- Roof of a cat toy car; 200,000 a year.
- Datum: floor under the car's middle, x to the tail, z up, left side -y; mm.
- Lower shell: joint z 23.7; shared side outline R22 about x ±15, width 40. Screws 2 x 8 from z 21.7 at (-21.1, ±8.2) and (31, ±9); sockets Ø4.4, floors z 23.2. Round nose and rear its rim has a rebate inside, 1 deep, that leaves 0.75 of the wall; the rear screws' Ø6.4 towers interrupt it.
- Side panels: end radius 13.2 about x ±15, backs y ±18.4. Their tabs, 4 wide, hook behind the shells' rim at y 15.9 to 17, out to radius 13.9: at the top at x -10 and 15, and at both ends on the joint.
- Visor, flush: 27.5 wide, 1.3 thick, from z 24.9 over the nose to x -8.1. Hooks at x -18 and -27 catch at z 37.2 and 32.5, y ±13.75.
- Tail: oval foot 8 x 9.6, sunk 1.5; plug 4.6 square at x 30.6, with barbs that catch below z 30.
- Sensors in their holder reach from x -25.5 to the visor, y ±8.9, z 24 to 35, and their board, x -26.5 to -25.5, reaches y ±10.5 and z 36.7; the lower shell's guides round board and holder, x -28.9 to -24.3, reach y ±11.7 and z 28.7; keep clear.
- Main board: x -9 to 26, y ±13, z 35.5 to 36.5; its plugs reach x -9.5, y ±13.5 and z 39.4; keep clear.
- Gearbox crowns to hold down, y 13.7 to 17, as (x, z): left (5.1, 28.9), (19, 26.9); right (11.2, 28.75), (19, 26.9).
- Load: a leaning hand, 100 N down at x 0.

A hand's 100 N must not rest on the joint alone. Two T-shaped ribs on each side therefore stand on the gearbox crowns and also keep the gearbox from lifting.

The shell is an ABS injection moulding with a 1.6 mm wall, parted at the joint. Under the visor the wall thickens inward, to leave 1.2 mm below a 1.4 mm recess. Ahead of x -24 it is open for the sensors, with a ledge at most 1.6 mm wide. The visor lies flush with 0.1 mm beneath it. Blocks beside the ledge give its hooks their catches.

The 4.2 mm screw bosses reach 0.5 mm below the joint and so centre the two shells. Screws reach 6.5 mm into them. The front bosses are tall, so they are also cored from above, where the visor hides the holes.

The tail's slot is a drafted square in a block with walls of at least 1.2 mm. Its open lower rim at z 30 is what the barbs catch.

The part in CadQuery (millimetres):

```python
"""Upper shell."""

import math
import cadquery as cq

DRAFT = 0.6  # degrees, on ribs, bosses and pockets
SLOPE = math.tan(math.radians(DRAFT))
FIT = 0.1
BODY_R, BODY_END, BODY_SIDE = 22, 15, 20  # end radius, x of the end centres, half width
SEAM = 23.7
CROWN_R, SHOULDER_R = 43, 20
WALL = 1.6
TONGUE, TONGUE_HIGH, TONGUE_ROOT = 0.75, 0.9, 2.5  # lap of the seam, and how far its inner face runs up into the wall
PILOT_D = 1.6
BOSS_D = 4.2
SHELL_SCREWS = [(x, side * y) for x, y in ((-21.1, 8.2), (31, 9)) for side in (-1, 1)]
TOWER_D = 6.4
SPIGOT = 0.5
PILOT_TOP = 32.4
VISOR_HALF, VISOR_REAR, VISOR_LOW = 13.85, -8, 24.8
VISOR_REAR_R, VISOR_LOW_R = 8, 7
VISOR_T, LEDGE_DEEP, LEDGE_WIDE, WINDOW_REAR = 1.3, 2.6, 1.6, -24
HOOKS = [(-18, 37.2), (-27, 32.5)]  # x, and height of the catch
HOOK_WIDE = 3
HOOK_T = 1.35
HOOK_Y = 13.75
PANEL_R, PANEL_T = 13.3, 1.6
PANEL_BACK = BODY_SIDE - PANEL_T
LIP_R, LIP_BACK = 12.4, 17.1  # the shells' seat for a panel
TABS = [(-BODY_END, 180), (BODY_END, 0), (-10, 90), (BODY_END, 90), (-10, 270)]  # x of the foot, and direction
TAB_WIDE = 4
AXLE_X, TYRE_R = 19, 19
ROOT_ANGLE = math.radians(45)
FOOT_LONG, FOOT_WIDE = 8, 9.6  # seen from above
FOOT_DEEP, PLUG_LONG, PLUG_WIDE, SOCKET_LOW = 1.5, 4.6, 4.6, 30
ROOT = cq.Vector(BODY_END + BODY_R * math.sin(ROOT_ANGLE), 0, SEAM + BODY_R * math.cos(ROOT_ANGLE))
MODULE = 0.4
SHIFT = 0.4
STAGES = [(9, 27), (10, 28), (10, 30)]
CENTRES = [MODULE * ((small + large) / 2 + SHIFT) for small, large in STAGES]
FIRST_ANGLE = math.radians(141)
SECOND_ANGLE = math.radians(196)
SECOND = cq.Vector(math.cos(SECOND_ANGLE), math.sin(SECOND_ANGLE), 0) * CENTRES[2]
FIRST = SECOND + cq.Vector(math.cos(FIRST_ANGLE), math.sin(FIRST_ANGLE), 0) * CENTRES[1]
BOX_WALL = 1.15
FIRST_R, SECOND_R, CHAMBER_R = [MODULE * (large / 2 + 2) for _, large in STAGES]  # room round each wheel
ROOMS = [(FIRST.x, FIRST.y, FIRST_R), (SECOND.x, SECOND.y, SECOND_R), (0, 0, CHAMBER_R)]
SENSOR_BACK = -25.5
SENSOR_Z = 29.7
EYE_Y = 5.8
EYE_D = 3.7
HOLDER_T = 1.2
HOLDER_WAY = EYE_Y + EYE_D / 2 + HOLDER_T + 0.4  # half the gap in the visor's ledge that lets the roof down over the holder


def rib(x0, x1, y0, y1, tip, root):
    """A drafted block along z, with these sizes at its tip."""
    high = abs(tip - root)
    grow = 2 * SLOPE * high
    base = cq.Plane(((x0 + x1) / 2, (y0 + y1) / 2, root), (1, 0, 0), (0, 0, tip - root))
    return cq.Workplane(base).rect(abs(x1 - x0) + grow, abs(y1 - y0) + grow).extrude(high, taper=DRAFT)


def boss(x, y, d, tip, root):
    """A drafted post or core pin along z, with this diameter at its tip."""
    high = abs(tip - root)
    post = cq.Solid.makeCone(d / 2 + SLOPE * high, d / 2, high, cq.Vector(x, y, root), cq.Vector(0, 0, tip - root))
    return cq.Workplane(obj=post)


def pilot(x, y, mouth, floor, lead=0.3):
    """The drafted hole for a thread-forming screw, with a lead-in."""
    r, deep = (PILOT_D + 0.06) / 2, floor - mouth
    return (
        cq.Workplane("XZ", origin=(x, y, mouth))
        .polyline([(0, 0), (r + lead, 0), (r, lead), (r - SLOPE * deep, deep), (0, deep)])
        .close()
        .revolve(360, (0, 0, 0), (0, 1, 0))
    )


def crown(depth, side):
    """Five points (radius, y) on half of the body's section, at a depth under the skin and out to y = side: apex, crown, tangent point, shoulder, end."""
    low, arm = BODY_R - CROWN_R, CROWN_R - SHOULDER_R
    reach = math.hypot(BODY_SIDE, PANEL_R - low)
    meet = math.atan2(BODY_SIDE, PANEL_R - low) - math.acos((arm**2 + reach**2 - SHOULDER_R**2) / (2 * arm * reach))
    r, y = low + arm * math.cos(meet), arm * math.sin(meet)
    end = math.asin((side - y) / (SHOULDER_R - depth))
    top = [(low + (CROWN_R - depth) * math.cos(a), (CROWN_R - depth) * math.sin(a)) for a in (0, meet / 2, meet)]
    return top + [(r + (SHOULDER_R - depth) * math.cos(a), y + (SHOULDER_R - depth) * math.sin(a)) for a in ((meet + end) / 2, end)]


def half_section(plane, depth, side):
    apex, _, meet, shoulder, end = crown(depth, side)
    flip = lambda p: (p[0], -p[1])
    return (
        cq.Workplane(plane)
        .moveTo(*flip(meet))
        .threePointArc(apex, meet)
        .threePointArc(shoulder, end)
        .lineTo(0, side)
        .lineTo(0, -side)
        .lineTo(*flip(end))
        .threePointArc(flip(shoulder), flip(meet))
        .close()
    )


def skin(depth=0.0, side=None):
    """The whole body as a solid, or what lies deeper than depth in it."""
    side = side or BODY_SIDE - 1.3 * depth
    body = cq.Workplane("XY")
    for way in (1, -1):
        end = cq.Plane((way * BODY_END, 0, SEAM), (0, 0, way), (-way, 0, 0))
        body = body.union(half_section(end, depth, side).revolve(180, (0, 0, 0), (0, 1, 0)))
        body = body.union(half_section(end, depth, side).extrude(2 * BODY_END))
    return body


def seam_band(outer, inner, high):
    """A strip that hangs from the seam round nose and rear, between two depths under the skin."""
    end = cq.Plane((BODY_END, 0, SEAM), (1, 0, 0), (0, 0, 1))
    band = half_section(end, outer, LIP_BACK - 0.6).extrude(-high)
    band = band.cut(half_section(end, inner, LIP_BACK - 0.6).extrude(-high))
    return band.union(band.rotate((0, 0, 0), (0, 0, 1), 180))


def stadium(radius, y0, y1):
    """The panels' outline at this radius, from y0 to y1."""
    return cq.Workplane("XZ", origin=(0, y1, SEAM)).slot2D(2 * BODY_END + 2 * radius, 2 * radius).extrude(y1 - y0)


def between_flanks(y, slope):
    """All between two drafted sides that stand at y at the panels' top and bottom, and lean out toward the seam."""
    side = [(y + slope * (PANEL_R - abs(up)), SEAM + up) for up in (-25, 0, 25)]
    return cq.Workplane("YZ").polyline(side + [(-y, z) for y, z in reversed(side)]).close().extrude(40, both=True)


def hull():
    """Both shells' common wall, with the seats and notches for the panels."""
    notches = cq.Workplane("XY")
    for x, way in TABS:
        notches = notches.union(
            cq.Workplane("XY")
            .box(PANEL_R + 1, 2 * (BODY_SIDE - 1), TAB_WIDE + 0.6, centered=(False, True, True))
            .rotate((0, 0, 0), (0, 1, 0), -way)
            .translate((x, 0, SEAM))
        )
    return (
        skin()
        .cut(skin(WALL, LIP_BACK + 0.3).intersect(between_flanks(LIP_BACK, SLOPE)))
        .cut(stadium(LIP_R, -30, 30))
        .cut(stadium(PANEL_R, -30, 30).cut(between_flanks(PANEL_BACK - FIT, -SLOPE)))
        .cut(notches.intersect(stadium(PANEL_R, -30, 30)))
    )


def visor_outline(inset=0.0, low=None):
    """The visor's edge as a drafted prism along z; with low, it runs square down to that height."""
    top, half, rear = SEAM + BODY_R + 1, VISOR_HALF - inset, VISOR_REAR - inset
    r = VISOR_REAR_R - inset
    prism = (
        cq.Workplane(cq.Plane((rear, 0, top), (-1, 0, 0), (0, 0, -1)))
        .moveTo(40, -half)
        .lineTo(r, -half)
        .tangentArcPoint((-r, r))
        .lineTo(0, half - r)
        .tangentArcPoint((r, r))
        .lineTo(40, half)
        .close()
        .extrude(top - (low or VISOR_LOW + inset), taper=DRAFT)
    )
    if low is None:
        prism = prism.faces("<Z").edges("not <X").fillet(VISOR_LOW_R - inset)
    return prism


def foot_outline(grow, low=25):
    """The tail's foot seen from above, as a prism."""
    return (
        cq.Workplane("XY", origin=(ROOT.x - 0.3, 0, low))
        .ellipse(FOOT_LONG / 2 + grow, FOOT_WIDE / 2 + grow)
        .extrude(50 - low)
    )


def sensor_window():
    """The opening behind the visor. Where the sensor holder passes, it runs down to the visor's edge."""
    holder_way = visor_outline().intersect(rib(-40, SENSOR_BACK, -HOLDER_WAY, HOLDER_WAY, SENSOR_Z, SEAM - 1))
    behind = cq.Workplane("YZ", origin=(WINDOW_REAR, 0, SEAM)).rect(80, 80).extrude(-40)
    return visor_outline(LEDGE_WIDE).union(holder_way).intersect(behind)


def hook_ways():
    """Room for the visor's hooks to pass the ledge and bend."""
    ways = cq.Workplane("XY")
    for x, catch in HOOKS:
        for side in (-1, 1):
            ways = ways.union(rib(x - HOOK_WIDE / 2 - 0.15, x + HOOK_WIDE / 2 + 0.15, side * (HOOK_Y - HOOK_T - 0.7), side * (HOOK_Y + 1), catch - 0.5, SEAM + BODY_R))
    return ways.intersect(visor_outline(0, SEAM))


def tail_slot():
    return rib(ROOT.x - PLUG_LONG / 2, ROOT.x + PLUG_LONG / 2, -PLUG_WIDE / 2, PLUG_WIDE / 2, SOCKET_LOW, 45)


def tail_socket():
    """The block round the tail's slot, with the square rim that its prongs hook under."""
    half, roof = PLUG_WIDE / 2, SEAM + BODY_R
    return rib(ROOT.x - PLUG_LONG / 2 - 1.2, ROOT.x + PLUG_LONG / 2 + 3, -half - 1.2, half + 1.2, SOCKET_LOW, roof)


def hold_downs(side):
    """Two T-shaped ribs that hold the gearbox down by the crowns of one cover."""
    ribs = cq.Workplane("XY")
    for x, y, r in ROOMS:
        if side * y <= 0:
            x, crown_z = AXLE_X + x, TYRE_R + abs(y) + r + BOX_WALL - 0.05
            ribs = ribs.union(rib(x - 0.5, x + 0.5, side * 13.7, side * LIP_BACK, crown_z, SEAM + BODY_R))
            ribs = ribs.union(rib(x - 1.4, x + 1.4, side * (LIP_BACK - 0.6), side * (LIP_BACK + 0.4), crown_z + 0.5, SEAM + BODY_R))
    return ribs


roof = SEAM + BODY_R

# thicker wall under the visor and the tail's foot
pads = (
    visor_outline(-1.2, SEAM)
    .union(foot_outline(1.2, SOCKET_LOW + 1))
    .cut(skin(LEDGE_DEEP))
    .cut(rib(-40, SENSOR_BACK, -HOLDER_WAY, HOLDER_WAY, SENSOR_Z, SEAM - 1))
)

inside = pads
for x, y in SHELL_SCREWS:
    inside = inside.union(boss(x, y, BOSS_D, SEAM - SPIGOT, roof))
inside = inside.union(tail_socket())
for side in (-1, 1):
    inside = inside.union(hold_downs(side))
    # stiffens the rim beside the visor's hook
    stiffener = rib(-BODY_END - 7, -BODY_END + 2.4, side * (LIP_BACK - 1), side * (LIP_BACK + 0.3), SEAM + 8, roof)
    inside = inside.union(stiffener.cut(stadium(LIP_R, -30, 30)))
    for x, catch in HOOKS:
        inside = inside.union(rib(x - HOOK_WIDE / 2 - 1.2, x + HOOK_WIDE / 2 + 1.2, side * (HOOK_Y - 0.5), side * (HOOK_Y + 1.2), catch, roof))
inside = inside.intersect(skin(0.6))

recess = visor_outline().cut(skin(VISOR_T + FIT))

root_plane = cq.Plane(ROOT, (0, 1, 0), (math.sin(ROOT_ANGLE), 0, math.cos(ROOT_ANGLE)))
foot = foot_outline(FIT).intersect(cq.Workplane(root_plane).workplane(offset=-FOOT_DEEP).rect(100, 100).extrude(100))

# the tongue stops at the lower shell's screw towers
tongue = seam_band(WALL - TONGUE, WALL + 0.1, TONGUE_HIGH + TONGUE_ROOT).translate((0, 0, TONGUE_ROOT))
for x, y in SHELL_SCREWS:
    tongue = tongue.cut(cq.Workplane("XY", origin=(x, y, SEAM)).box(2 * TOWER_D, TOWER_D, 6))

shell = (
    hull()
    .intersect(cq.Workplane("XY", origin=(0, 0, SEAM)).rect(100, 100).extrude(50))
    .union(inside)
    .union(tongue)
    .cut(recess)
    .cut(sensor_window())
    .cut(hook_ways())
    .cut(foot)
    .cut(tail_slot())
)
pilot_room = skin(WALL - 0.3)
for x, y in SHELL_SCREWS:
    # the rear ones run up to the wall, against sink marks
    shell = shell.cut(pilot(x, y, SEAM - SPIGOT, PILOT_TOP if x < 0 else roof).intersect(pilot_room))
    if x < 0:  # the tall front bosses are cored from above too, under the visor
        shell = shell.cut(boss(x, y, 1.7, PILOT_TOP + 1.2, roof))

result = shell
```
